Front end of the rib that closes a detachable drone wing at its root. An equal rib closes the body's side opposite, and left and right have the same symmetric section, so we'd like one piece for all four places: 48 a year.

Measured aft from the section's nose, the half height inside the skins is 26 mm at 50, 34 at 100 and 41 at 195, where the next rib segment begins. In the wing a 10 mm carbon tube runs along the leading edge, swept 25°, its centre 5.5 mm behind the nose. It is laid in from the front, after the ribs are standing. Segments join by sliding along the spars, which are swept 21°. Skins of 0.6 mm are bonded to the upper and lower edges. The spars lie further aft, so this end carries only air load, roughly 15 N.

With 15 N to carry, this piece mainly holds the skins to shape and gives them an edge to bond to. I make it 4 mm thick and cut a truss of rounded triangles out of it, with 3.5 mm struts between.

It is printed flat in ASA. Forty-eight a year would not repay a mould, and the outline may change with the wing.

The front is cut back to the middle of the leading-edge tube and hollowed to fit it. The tube can then be laid in from ahead, and both skins bond straight to it. At the rear a dovetail, 8 mm deep with a 24 mm neck, locks into the next segment. Its flanks lean 21° with the spars, because that is the way the segments slide together. The section is symmetric, so the piece turned over fits the other side.

CAD program (FreeCAD, mm):

```python
"""Root rib nose, where it lies in the aircraft: x toward the left wing tip, y aft, z up. The section's nose is at x = 450.3, y = 655."""

import math
import FreeCAD as App
import Part
from FreeCAD import Vector


def sin(degrees):
    return math.sin(math.radians(degrees))


def cos(degrees):
    return math.cos(math.radians(degrees))


def tan(degrees):
    return math.tan(math.radians(degrees))


ROOT_X, TIP_X = 450, 1800
LEAD_Y, LEAD_SWEEP = 445, 25
TRAIL_Y, TRAIL_SWEEP = 1412, 15
WING_DEPTH = 0.048  # half the thickness, as a share of the chord
WING_BLEND = 0.92
JOINT = 0.15  # between two printed segments
BODY_LEAN, BODY_FULLNESS = 0.05, 0.13
SPAR_SWEEP = 21
TUBE_PLAY = 0.2
NOSE_TUBE_D = 10
STRUT_W = 3.5
DOVETAIL_L = 8
SPAR_WAY = Vector(cos(SPAR_SWEEP), sin(SPAR_SWEEP), 0)


def rounded(x, corners):
    """A face at x through corners (y, z) or (y, z, radius), whichever way round they run."""
    points, ends, edges = [Vector(x, c[0], c[1]) for c in corners], [], []
    arcs = []
    for k, p in enumerate(points):
        radius = corners[k][2] if len(corners[k]) > 2 else 0
        back = (points[k - 1] - p).normalize()
        on = (points[(k + 1) % len(points)] - p).normalize()
        half = back.getAngle(on) / 2
        ends.append((p + back * (radius / math.tan(half)), p + on * (radius / math.tan(half))))
        middle = p + (back + on).normalize() * (radius / math.sin(half) - radius)
        arcs.append(Part.Arc(ends[k][0], middle, ends[k][1]).toShape() if radius else None)
    for k, arc in enumerate(arcs):
        edges.append(Part.LineSegment(ends[k - 1][1], ends[k][0]).toShape())
        if arc:
            edges.append(arc)
    return Part.Face(Part.Wire(edges))


def lead(x):
    return LEAD_Y + x * tan(LEAD_SWEEP)


def trail(x):
    return TRAIL_Y + x * tan(TRAIL_SWEEP)


def fullness(s, blend):
    """A section's depth at the share s of its chord: the body's oval, blended with a four-digit NACA section."""
    oval = 2 * math.sqrt(max(s * (1 - s), 0)) * (1 + (1 - blend) * (BODY_LEAN * (1 - 2 * s) + BODY_FULLNESS * (1 - 2 * s) ** 2))
    foil = 10 * (0.2969 * math.sqrt(max(s, 0)) - 0.126 * s - 0.3516 * s ** 2 + 0.2843 * s ** 3 - 0.1036 * s ** 4)
    return (1 - blend) * oval + blend * foil


def wing_row(x):
    return x, lead(x), trail(x), WING_DEPTH * (trail(x) - lead(x)), WING_BLEND


def wing_depth(x, y):
    _, nose, tail, depth, blend = wing_row(x)
    return depth * fullness((y - nose) / (tail - nose), blend)


def spline(points, start, end):
    """A cubic spline through points at the parameters 0, 1, 2..., with these derivatives at its ends."""
    last = len(points) - 1
    slopes = [start] + [Vector(0, 0, 0)] * (last - 1) + [end]
    for _ in range(40):  # settles on equal curvature either side of each point
        for k in range(1, last):
            slopes[k] = ((points[k + 1] - points[k - 1]) * 3 - slopes[k - 1] - slopes[k + 1]) * 0.25
    poles = [points[0], points[0] + start * (1 / 3)]
    poles += [points[k] * 2 - points[k + 1] + (slopes[k] * 2 + slopes[k + 1]) * (1 / 3) for k in range(1, last)]
    poles += [points[-1] - end * (1 / 3), points[-1]]
    curve = Part.BSplineCurve()
    curve.buildFromPolesMultsKnots(poles, [4] + [1] * (last - 1) + [4], [float(k) for k in range(last + 1)], False, 3)
    return curve.toShape()


def outline(row):
    """The closed outline of a wing section."""
    x, nose, tail, depth, blend = row
    shares = [(1 - cos(k * 9)) / 2 for k in range(21)]
    points = [Vector(x, nose + (tail - nose) * s, depth * fullness(s, blend) * (0 < s < 1)) for s in shares]
    points[0].z = points[-1].z = 0
    run = points[-1] - points[-3]  # its skins run straight to the trailing edge
    del points[-2]
    upper = spline(points, Vector(0, 0, points[1].z), run * 0.8)
    return Part.Wire([upper, upper.mirror(Vector(0, 0, 0), Vector(0, 0, 1))])


def lattice(x, outer, inner, strut=STRUT_W):
    """The rounded openings of a truss that zigzags between two rows of nodes."""
    nodes = [inner[0], *(pair[k % 2] for k, pair in enumerate(zip(outer, inner))), (outer, inner)[len(outer) % 2][-1]]
    faces = []
    for corners in zip(nodes, nodes[1:], nodes[2:]):
        a, b, c = (Vector(p[0], p[1], 0) for p in corners)
        sides = (b - c).Length, (c - a).Length, (a - b).Length
        centre = (a * sides[0] + b * sides[1] + c * sides[2]) * (1 / sum(sides))
        radius = (b - a).cross(c - a).Length / sum(sides)
        left = radius - strut / 2
        shrunk = [centre + (q - centre) * (left / radius) for q in (a, b, c)]
        faces.append(rounded(x, [(p.x, p.y, min(0.4 * left, 7)) for p in shrunk]))
    return faces


def nose_channel():
    """What the rib gives up so that the nose tube is laid in from the front, with all that would stand beyond the tube's middle."""
    x, d, r = ROOT_X + 2.5, NOSE_TUBE_D, (NOSE_TUBE_D + TUBE_PLAY) / 2
    along, fore = Vector(cos(LEAD_SWEEP), sin(LEAD_SWEEP), 0), Vector(sin(LEAD_SWEEP), -cos(LEAD_SWEEP), 0)
    start = Vector(x, lead(x) + d / 2 / cos(LEAD_SWEEP), 0) - along * 20

    def at(u, v):
        return start + fore * u + Vector(0, 0, v)

    arc = Part.Arc(at(0, -r), at(-r, 0), at(0, r)).toShape()
    sides = Part.makePolygon([at(0, r), at(0.5, r), at(0.5, 2 * d), at(2 * d, 2 * d),
                              at(2 * d, -2 * d), at(0.5, -2 * d), at(0.5, -r), at(0, -r)])
    return Part.Face(Part.Wire([arc] + sides.Edges)).extrude(along * 40)


x, thick, end = ROOT_X + 0.3, 4, 850

# All that lies between the upper and the lower skin
room = Part.makeLoft([outline(wing_row(ROOT_X - 20)), outline(wing_row(TIP_X + 20))], True, True)

# A truss between the nose tube and the splice
start, post = lead(x) + NOSE_TUBE_D + 8, end - 1
steps = max(round((post - start) / (1.5 * wing_depth(x, (start + post) / 2) + 8)), 1)
ys = [start + (post - start) * k / steps for k in range(steps + 1)]
cells = lattice(x, [(y, wing_depth(x, y) - 2) for y in ys], [(y, 2 - wing_depth(x, y)) for y in ys])
openings = [cell.extrude(Vector(thick, 0, 0)) for cell in cells]

# The segment's share of the rib, with a dovetail at the splice, less its half of the glue line
gap = JOINT / 2
neck = round(0.6 * wing_depth(x, end)) / 2 - gap * (3 + math.hypot(DOVETAIL_L, 3)) / DOVETAIL_L
back = end - gap
region = rounded(x, [
    (600, -60), (600, 60), (back, 60),
    (back, neck, 1 + gap), (back + DOVETAIL_L, neck + 3, 1 - gap),
    (back + DOVETAIL_L, -neck - 3, 1 - gap), (back, -neck, 1 + gap),
    (back, -60),
])
segment = region.translated(SPAR_WAY * -40).extrude(SPAR_WAY * 80)

plate = Part.makeBox(thick, 300, 100, Vector(x, 600, -50))
result = plate.common(room).common(segment).cut(openings + [nose_channel()])
Part.show(result)
```
